This arm carries one wheel of a small rover on a fixed axle and swings on a sprung pivot. Two go in each rover, so 600 a year.

Take the pivot's middle as datum: x along the arm, z up from it, the wheel toward -y.

- Pivot: two flanged bushes, 12 mm outside, in a fork 26.2 wide. Flanges are 1 mm thick.
- Axle: 16 mm, parallel to y, centred at x 121, z 10. Its end lies at y -29, and a separate cap presses on it from above between y -33 and -61.
- Wheel: middle at y -114; its hub begins at y -65.
- Shock: eye 15.8 wide at x 121, y 0, z 23, on a 6 mm shoulder screw with an M5 end and a 20 mm shoulder.
- Motor lead: 6 mm, with plugs that need a 14 mm hole. It comes out of the axle's end and must run protected to the pivot.

A jolt puts 245 N upward on the wheel. A sill gives 135 N m about the vertical with the arm 37° down. Damp floors, -10 to 40 °C.

The wheel sits far to one side, so twist decides the section. I mill the arm from 6061-T6 as a bar 24 wide and 20 high, with a 16 mm channel from above for the lead. The floor stays 11 mm thick.

The sill splits into 81 N m of twist and 108 N m of bending. On the floor alone the twist gives 81,000 / 726 mm³ = 112 MPa of shear. Bending adds 65 MPa, about 205 MPa together against a yield of 275.

A 36 mm wide stub reaches toward the wheel and holds the lower half of the axle's seat, with four M5 threads for the cap. Its inner corner has an 8.5 mm radius. A 14 mm hole leads from the seat across the channel and passes the plugs.

Two ears rise beside the channel for the shock. The one toward the wheel is 10 thick and threaded M5; the other is 4 thick and bored 6 mm for the screw's shoulder.

The model, in FreeCAD:

```python
"""Right arm. Front right and rear left."""

import math

import FreeCAD as App
import Part
from FreeCAD import Vector

TRACK = 490
SIDES = (-1, 1)
PITCH = {3: 0.5, 4: 0.7, 5: 0.8, 8: 1.25}
AXLE_D = 16
AXLE_END = -85
ARM_L = 121
ARM_W = 24
ARM_H = 20
ARM_Y = 131
CHANNEL_W, CHANNEL_FROM, CHANNEL_FLOOR, CHANNEL_R = 16, 17, 1, 6.5
EAR_R, EAR_Z, EAR_OUT, EYE_PIN_D = 10, 23, 18, 6
CLAMP_L = 36
CLAMP_TO = 61
CLAMP_ROOT_R = 8.5
ARM_CHAMFER = 6
CLAMP_SCREW_X, CLAMP_SCREW_Y, CLAMP_TAP = 13, (39, 55), 9
ARM_CABLE_HOLE = 14
BUSH_D = 12
BUSH_FLANGE_T = 1
WHEEL_OFFSET = TRACK / 2 - ARM_Y


def tan(degrees):
    return math.tan(math.radians(degrees))


def outline(points, via):
    """A face from a polygon whose last point goes back to the first on an arc."""
    arc = Part.Arc(points[-1], via, points[0]).toShape()
    return Part.Face(Part.Wire(Part.makePolygon(points).Edges + [arc]))


def turned(wire):
    """A body of revolution about z from a closed profile in the xz plane."""
    return Part.Face(wire).revolve(Vector(0, 0, 0), Vector(0, 0, 1), 360)


def tap_drill_depth(size, depth):
    return depth + 3 * PITCH[size]


def tapped(size, depth):
    """The room of a blind tapped hole under z = 0, with the tap drill's point."""
    core, bottom = (size - PITCH[size]) / 2, -tap_drill_depth(size, depth)
    profile = [(0, 0), (size / 2, 0), (size / 2, -depth), (core, -depth), (core, bottom), (0, bottom - core * tan(31)), (0, 0)]
    return turned(Part.makePolygon([Vector(r, 0, z) for r, z in profile]))


def axle_room():
    """The axle's groove along +z with its round end, and the cable hole along -z."""
    r, cable = AXLE_D / 2, ARM_CABLE_HOLE / 2
    middle = math.acos(cable / r) / 2
    meet = Vector(cable, 0, -math.sqrt(r**2 - cable**2))
    arc = Part.Arc(meet, Vector(r * math.cos(middle), 0, -r * math.sin(middle)), Vector(r, 0, 0)).toShape()
    rest = Part.makePolygon([Vector(r, 0, 0), Vector(r, 0, CLAMP_TO), Vector(0, 0, CLAMP_TO), Vector(0, 0, -CLAMP_TO), Vector(cable, 0, -CLAMP_TO), meet])
    return turned(Part.Wire([arc] + rest.Edges))


def arm_plan(z):
    """The arm from above, with the stub that carries the axle. The side view rounds its near end."""
    end, start = ARM_L + CLAMP_L / 2, ARM_L - CLAMP_L / 2
    x, y = start - CLAMP_ROOT_R, ARM_W / 2 + CLAMP_ROOT_R
    points = [(x, ARM_W / 2), (-ARM_H, ARM_W / 2), (-ARM_H, -ARM_W / 2), (end, -ARM_W / 2), (end, CLAMP_TO), (start, CLAMP_TO), (start, y)]
    d = CLAMP_ROOT_R * math.sqrt(0.5)
    return outline([Vector(px, py, z) for px, py in points], Vector(x + d, y - d, z))


CLAMP_SCREWS = [(s * CLAMP_SCREW_X, y) for s in SIDES for y in CLAMP_SCREW_Y]
AXLE_GROOVE_FROM = WHEEL_OFFSET + AXLE_END
hand = -1

top, end = ARM_H / 2, ARM_L + CLAMP_L / 2

arm = arm_plan(-ARM_H).extrude(Vector(0, 0, 2 * ARM_H))
side = [(0, -top), (end - ARM_CHAMFER, -top), (end, ARM_CHAMFER - top), (end, top), (0, top)]
side = outline([Vector(x, -2 * CLAMP_TO, z) for x, z in side], Vector(-top, -2 * CLAMP_TO, 0))
arm = arm.common(side.extrude(Vector(0, 4 * CLAMP_TO, 0)))

ear = [(ARM_L + EAR_R, EAR_Z), (ARM_L + EAR_R, 0), (ARM_L - EAR_R, 0), (ARM_L - EAR_R, EAR_Z)]
ear = outline([Vector(x, EAR_OUT, z) for x, z in ear], Vector(ARM_L, EAR_OUT, EAR_Z + EAR_R))
arm = arm.fuse(ear.extrude(Vector(0, -(EAR_OUT + ARM_W / 2), 0))).removeSplitter()

channel = Part.makeBox(2 * ARM_L, CHANNEL_W, 3 * EAR_Z, Vector(CHANNEL_FROM, -CHANNEL_W / 2, CHANNEL_FLOOR))
corners = [e for e in channel.Edges if e.BoundBox.ZLength > 1 and e.BoundBox.XMax < CHANNEL_FROM + 1]
arm = arm.cut(channel.makeFillet(CHANNEL_R, corners))

axle = axle_room()
axle.Placement = App.Placement(
    Vector(ARM_L, AXLE_GROOVE_FROM, top),
    App.Rotation(Vector(0, 0, 1), Vector(1, 0, 0), Vector(0, 1, 0)),
)
arm = arm.cut(axle)

eye = Vector(ARM_L, 0, EAR_Z)
arm = arm.cut(Part.makeCylinder(5 / 2, CLAMP_TO, eye, Vector(0, 1, 0)))
arm = arm.cut(Part.makeCylinder(EYE_PIN_D / 2, ARM_W, eye, Vector(0, -1, 0)))

for s in SIDES:
    mouth, inward = Vector(0, s * ARM_W / 2, 0), Vector(0, -s, 0)
    sink = BUSH_D / 2 + BUSH_FLANGE_T
    arm = arm.cut(Part.makeCylinder(BUSH_D / 2, ARM_W / 2, mouth, inward))
    arm = arm.cut(Part.makeCone(sink, 0, sink, mouth, inward))  # the chamfer clears the bend of the bush's flange

for x, y in CLAMP_SCREWS:
    arm = arm.cut(tapped(5, CLAMP_TAP).translated(Vector(ARM_L + x, y, top)))

if hand < 0:
    arm = arm.mirror(Vector(0, 0, 0), Vector(0, 1, 0))

result = arm
Part.show(result)
```
